- Shares battery current among a drone's arms; one bar for each pole, on a circuit board that carries none of that current.
- Datum: the bar's middle; positions run along its length.
- M5 lugs, 10 mm wide: at 41, -5 and -41 mm.
- M6 battery lug, 15 mm wide: at 24 mm, on half of the bars.
- Board: 100 mm long, with 3.2 mm holes at 12 and -23 mm for M3 screws from below. The bar is soldered to it as well. The other pole's bar is centred 36 mm away.
- Current past the busiest point: 117 A lasting, 260 A for seconds.
- Damp air, vibration.
- 1,200 a year.

Current sets the section. I take copper flat bar, 16 x 3 mm. At the 6 mm stud hole 30 mm² remains, so the density is at most 117 / 30 = 3.9 A/mm² lasting and 8.7 A/mm² for seconds.

The 16 mm width also backs the whole 15 mm battery lug, and leaves 20 mm between the two poles. At 98 mm long, the bar stays inside the board and reaches 8 mm past the outer studs.

Three 5 mm holes and one 6 mm hole take pressed-in studs, so a lug can be changed with one spanner from above. Two M3 threads hold the bar to the board.

Sawing and jig drilling are enough for a flat shape. Tin keeps the contact faces from tarnishing. An epoxy coat covers the rest, masked where lugs and solder pads lie, because a dropped tool could bridge the poles. The studs and nuts stay bare, and a spanner can still short the battery across them, so the battery must be taken out before work on the lugs.

The model, in CadQuery:

```python
"""Bus bar."""

import cadquery as cq

CONTACT_Y = 24
BUS_BAR = (16, 98, 3)
BUS_SCREW_Y = (12, -23)
SIDE_STUD_Y = 41
END_STUD_Y = -5

result = (
    cq.Workplane("XY")
    .box(*BUS_BAR, centered=(True, True, False))
    .faces(">Z").workplane(origin=(0, 0, 0))
    .pushPoints([(0, y) for y in (SIDE_STUD_Y, END_STUD_Y, -SIDE_STUD_Y)])
    .hole(5)
    .faces(">Z").workplane(origin=(0, 0, 0))
    .pushPoints([(0, CONTACT_Y)])
    .hole(6)
    .faces(">Z").workplane(origin=(0, 0, 0))
    .pushPoints([(0, y) for y in BUS_SCREW_Y])
    .hole(3)  # tap through
)
```
